A two-start worm at 1,600 rpm drives this wheel, which must turn a tool changer's cams at about 45 rpm with 111 N m, and 149 N m at peaks, in an oil bath. Taking the front face of the neighbouring face cam as datum, the worm's axis lies 10 mm behind it and 115 mm from the wheel's axis (module 2.5, pitch radius 24.5 mm, lead angle 5.85°); the face cam is a disc 160 mm across and 18 mm thick on the same shaft, with a 56 mm hub behind it, and the wheel is carried by a second cam whose side face lies at 32 mm, with a 79.98 x 5 mm spigot and four M8 threads and two 8 mm dowel holes on a 110 mm circle. The housing is bored 197 mm across, and the yearly need is 300.

From 1,600 to 45 rpm is 36:1, so two starts need 72 teeth. The worm crosses the wheel in the same plane as the face cam, so the wheel is a cup: a hollow 161 mm across and 19 mm deep clears the disc by 0.5 mm around and 1 mm behind. That 1 mm is also why the M8 heads are sunk 8.5 mm into the 13 mm web.

The web's 80 mm bore centres on the spigot. Two dowels can carry the torque alone: 149 N m at 55 mm is 2.7 kN, or 27 MPa in each dowel.

CuSn12 bronze slides well on a hardened worm. The blank is turned to 186 mm, and the teeth, 20 mm wide, are hollowed to wrap the worm and have round roots. They are hobbed, with a special hob made to the worm's shape: milling takes hours per wheel, and even two hours each would be 600 hours a year for 300 wheels, far more than the hob costs. Milling is only for prototypes.

CAD program (CadQuery, mm):

```python
"""Worm wheel."""

from math import atan2, cos, hypot, pi, radians, sin, sqrt, tan
import cadquery as cq


def bolt_circle(d, count, start=0):
    return [(d / 2 * cos(a), d / 2 * sin(a)) for a in (radians(start + 360 * k / count) for k in range(count))]


CLEAR = {5: 5.5, 6: 6.6, 8: 9}  # ISO 273 holes
SINK = {5: (9.5, 5.2), 6: (11, 6.5), 8: (14, 8.5)}  # counterbores for ISO 4762 heads
EDGE = 0.5
CAM_Z = 185
WORM_Z = 300
DOWEL_D = 8
MODULE = 2.5
TEETH = 72
STARTS = 2
LEAD_ANGLE = 5.85
BACKLASH = 0.2
WHEEL_R = MODULE * TEETH / 2 / cos(radians(LEAD_ANGLE))
WORM_R = WORM_Z - CAM_Z - WHEEL_R
LEAD = STARTS * 2 * pi * WHEEL_R / TEETH
WHEEL_W, WHEEL_BOLTS, WHEEL_DOWELS = 20, bolt_circle(110, 4, 45), bolt_circle(110, 2)
# Turned pieces are lists of steps (diameter, length), from z = 0 up.
WHEEL, WHEEL_BORE = [(2 * (WHEEL_R + MODULE), WHEEL_W), (170, 6), (148, 6)], [(161, 19), (80, 13)]


def outline(steps, bore=False, edge=EDGE):
    """Corners (r, z) of a stepped shaft or bore, its outside edges chamfered."""
    side, z, corners = -1 if bore else 1, 0, []
    for k, (d, length) in enumerate(steps):
        before, after = [n not in range(len(steps)) or side * (d - steps[n][0]) > 2.4 * edge for n in (k - 1, k + 1)]
        corners += [(d / 2 - side * edge, z), (d / 2, z + edge)] if before else [(d / 2, z)]
        z += length
        corners += [(d / 2, z - edge), (d / 2 - side * edge, z)] if after else [(d / 2, z)]
    return corners


def turned(steps, bore):
    return (
        cq.Workplane("XZ")
        .polyline(outline(steps) + outline(bore, bore=True)[::-1])
        .close()
        .revolve(360, (0, 0, 0), (0, 1, 0))
    )


def face_at(z, way=1):
    """A face square to the axis that looks up or down; x keeps its direction."""
    return cq.Workplane(cq.Plane((0, 0, z), (1, 0, 0), (0, 0, way)))


def worm_gap(r):
    return LEAD / STARTS / 2 + 2 * (r - WORM_R) * tan(radians(20))


def tooth_space(off):
    """What the worm rolls out of the wheel, so far off its middle plane; heights count from the pitch circle."""
    def rack(height, side):
        thick = LEAD / STARTS - worm_gap(hypot(WORM_R - height, off)) + BACKLASH
        return side * thick / 2 - LEAD * atan2(off, WORM_R - height) / (2 * pi)

    def rolled(height, side):
        x = 0.02 * height / (rack(height - 0.01, side) - rack(height + 0.01, side))
        y, turn = WHEEL_R + height, (x - rack(height, side)) / WHEEL_R
        return (x * cos(turn) - y * sin(turn), x * sin(turn) + y * cos(turn))

    root, over = WORM_R - sqrt((WORM_R + 1.25 * MODULE) ** 2 - off ** 2), 1.2 * MODULE
    flanks = [[rolled(root + (over - root) * k / 5, side) for k in range(6)] for side in (-1, 1)]
    return (
        cq.Workplane("XY", origin=(0, 0, WHEEL_W / 2 + off))
        .moveTo(*flanks[0][0])
        .spline(flanks[0][1:], includeCurrent=True)
        .lineTo(*flanks[1][-1])
        .spline(flanks[1][-2::-1], includeCurrent=True)
        .sagittaArc(flanks[0][0], 0.3 * MODULE)
        .close()
        .val()
    )


space = cq.Solid.makeLoft([tooth_space((WHEEL_W / 2 + 1) * k / 3) for k in range(-3, 4)])
spaces = cq.Workplane("XY").polarArray(0, 0, 360, TEETH).eachpoint(lambda loc: space.moved(loc))

seat = face_at(WHEEL_BORE[0][1], -1)
wheel = (
    turned(WHEEL, WHEEL_BORE)
    .copyWorkplane(seat)
    .pushPoints(WHEEL_BOLTS)
    .cboreHole(CLEAR[8], *SINK[8])
    .copyWorkplane(seat)
    .pushPoints(WHEEL_DOWELS)
    .hole(DOWEL_D)
    .cut(spaces)
)

result = wheel
```
